A therapist shuts off one finger of an air-driven glove with a quarter-turn valve, and this is its housing. The datum is where the plug's axis crosses the air line. The plug's 5.2 mm stem turns in a rubber liner 7.7 mm across, from 3 mm below to 4 mm above the datum, with two keys 1.6 mm wide, 0.5 mm deep and 2 mm high, centred on the datum's level and square to the air line. Its 3.8 mm tail must snap out underneath, 6.8 mm down. Its handle skirt ends 8.4 mm above the datum, with two stop tabs of 30° that reach down to 6.4 mm. They lie over the air line when the valve is open, and it shuts anticlockwise, seen from above. Tubes of 4 mm bore join at both ends. The wrist box's split wall, 1.6 mm thick, closes on the inlet side between 6.0 and 7.6 mm from the datum and must hold the valve firmly. Its opening there is 7.7 mm wide, with a flat top and bottom 5.05 mm apart. Pressure is up to 150 kPa, and 80,000 are needed each year.

The housing has to squeeze a liner, stop a handle and anchor itself in a thin wall. Acetal is stiff, slides well enough against the greased plug and springs a little for the snap tail. Side cores form its air passages in an injection mould.

The barrel is 10.5 mm across with a 7.6 mm bore, slightly under the liner's size. A shoulder 3 mm below the datum carries the liner, and two keyways stop it from turning with the plug. Behind them the wall is down to about 0.7 mm. Below, a 1.2 mm floor with a 4.1 mm hole lets the tail snap through.

Two lugs on the rim, each 60° wide and 2 mm high, leave the stop tabs exactly 90° of travel.

The inlet shank is 7.5 mm across, with two flats 5 mm apart and 1.9 mm long. The box wall closes into them, so the valve can neither roll nor pull out. Both ends carry barbs with a 5.6 mm crest.

The model, in CadQuery:

```python
"""Valve body. A finger's valve. The box's wall closes on two flats across its shank, which hold it against rolling, turning and pulling out."""

import math
import cadquery as cq

DRAFT, PIN_DRAFT = 0.75, 0.6
LEAD_IN = 0.4
PLAY = 0.2
TUBE_D = 6.5
BARB_D, BARB_CREST, BARB_TIP, BARB_NECK, BARB_L, AIR_D = 4.8, 5.6, 3.8, 5.5, 8, 2.5
VALVE_D, VALVE_Z, VALVE_LUG, VALVE_ARM, VALVE_TURN = 10.5, (-6.8, 6.2), 2, 5.8, 90
SHANK_D = 7.5
SHANK_FLATS = 5
SHANK_L = 8.8
SEAT_D = 7.6
SEAT_FLOOR = 1.2
LINER_Z = (-3, 4)
LINER_KEY = (1.6, 0.5, 2)
STEM_D = 5.2
STEM_PLAY = 0.3
STEM_LEAD = 1
TAIL_D = 3.8
STOP_ARC = 30
BOX_L = 34
BOX_WALL = 1.6
VALVE_X = 23


def turned(points):
    """A round body about X from points (x, radius)."""
    outline = [(points[0][0], 0), *points, (points[-1][0], 0)]
    return cq.Workplane("XY").polyline(outline).close().revolve(360, (0, 0, 0), (1, 0, 0))


def barb(x=0.0):
    """The outline of a hose barb whose root lies at x."""
    return [(x, BARB_D / 2), (x + BARB_NECK, BARB_D / 2), (x + BARB_NECK, BARB_CREST / 2), (x + BARB_L, BARB_TIP / 2)]


def passage(mouth, end):
    """An air passage along X that narrows from its mouth."""
    return turned([(mouth, AIR_D / 2), (end, AIR_D / 2 - abs(mouth - end) * math.tan(math.radians(PIN_DRAFT)))])


def liner_seat():
    """The valve's bore: a shoulder under the liner, a keyway on each side of it, and a floor that the plug's tail snaps through."""
    bottom, top, shoulder = VALVE_Z[0], VALVE_Z[1] + VALVE_LUG, LINER_Z[0]
    floor, hole, stem = bottom + SEAT_FLOOR, (TAIL_D + STEM_PLAY) / 2, (STEM_D + STEM_PLAY) / 2
    r = lambda z: SEAT_D / 2 + z * math.tan(math.radians(PIN_DRAFT))
    wide, deep, high = LINER_KEY
    bore = (
        cq.Workplane("XZ")
        .polyline([(0, bottom), (hole, bottom), (hole, floor), (stem - 0.05, floor + STEM_LEAD), (stem, shoulder), (r(shoulder), shoulder),
                   (r(top), top - LEAD_IN), (r(top) + LEAD_IN / 2, top), (0, top)])
        .close()
        .revolve(360, (0, 0, 0), (0, 1, 0))
    )
    length = top + high / 2
    spread = 2 * length * math.tan(math.radians(PIN_DRAFT))
    keyways = (
        cq.Workplane("XY", origin=(0, 0, -high / 2))
        .rect(wide, SEAT_D + 2 * deep)
        .workplane(offset=length)
        .rect(wide + spread, SEAT_D + 2 * deep + spread)
        .loft(ruled=True)
    )
    return bore.union(keyways)


def sector(start, end):
    """The corners of a slice of the plane between two angles."""
    angles = [math.radians(start + (end - start) * k / 3) for k in range(4)]
    return [(0, 0), *((VALVE_D * math.cos(a), VALVE_D * math.sin(a)) for a in angles)]


def valve_body(rear):
    """Origin where plug and passage cross; rear: from there to the root of the inlet's barb. The two lugs on its rim stop the handle at open and at shut."""
    arms = [turned([(SEAT_D / 2, d / 2), (root, d / 2), *barb(root)]) for root, d in ((VALVE_ARM, TUBE_D), (rear, SHANK_D if rear > VALVE_ARM else TUBE_D))]
    seat, bores = liner_seat(), [passage(root + BARB_L, 0) for root in (VALVE_ARM, rear)]
    bottom, rim = VALVE_Z
    top = rim + VALVE_LUG
    r = lambda z: VALVE_D / 2 - abs(z) * math.tan(math.radians(DRAFT))
    part = (
        cq.Workplane("XZ")
        .polyline([(0, bottom), (r(bottom), bottom), (VALVE_D / 2, 0), (r(top), top), (0, top)])
        .close()
        .revolve(360, (0, 0, 0), (0, 1, 0))
    )
    for turn in (0, 180):
        part = part.cut(
            cq.Workplane("XY", origin=(0, 0, rim))
            .polyline(sector(turn - STOP_ARC / 2, turn + VALVE_TURN + STOP_ARC / 2))
            .close()
            .extrude(VALVE_LUG)
        )
    for arm, bore, turn in zip(arms, bores, (0, 180)):
        part = part.union(arm.rotate((0, 0, 0), (0, 0, 1), turn))
        part = part.cut(bore.rotate((0, 0, 0), (0, 0, 1), turn))
    return part.cut(seat)


part = valve_body(SHANK_L)
for side in (1, -1):
    part = part.cut(
        cq.Workplane("XY")
        .box(BOX_WALL + 3 * PLAY / 2, 2 * SHANK_D, SHANK_D)
        .translate(((BOX_L - BOX_WALL - PLAY / 2) / 2 - VALVE_X, 0, side * (SHANK_FLATS + SHANK_D) / 2))
    )

result = part
```
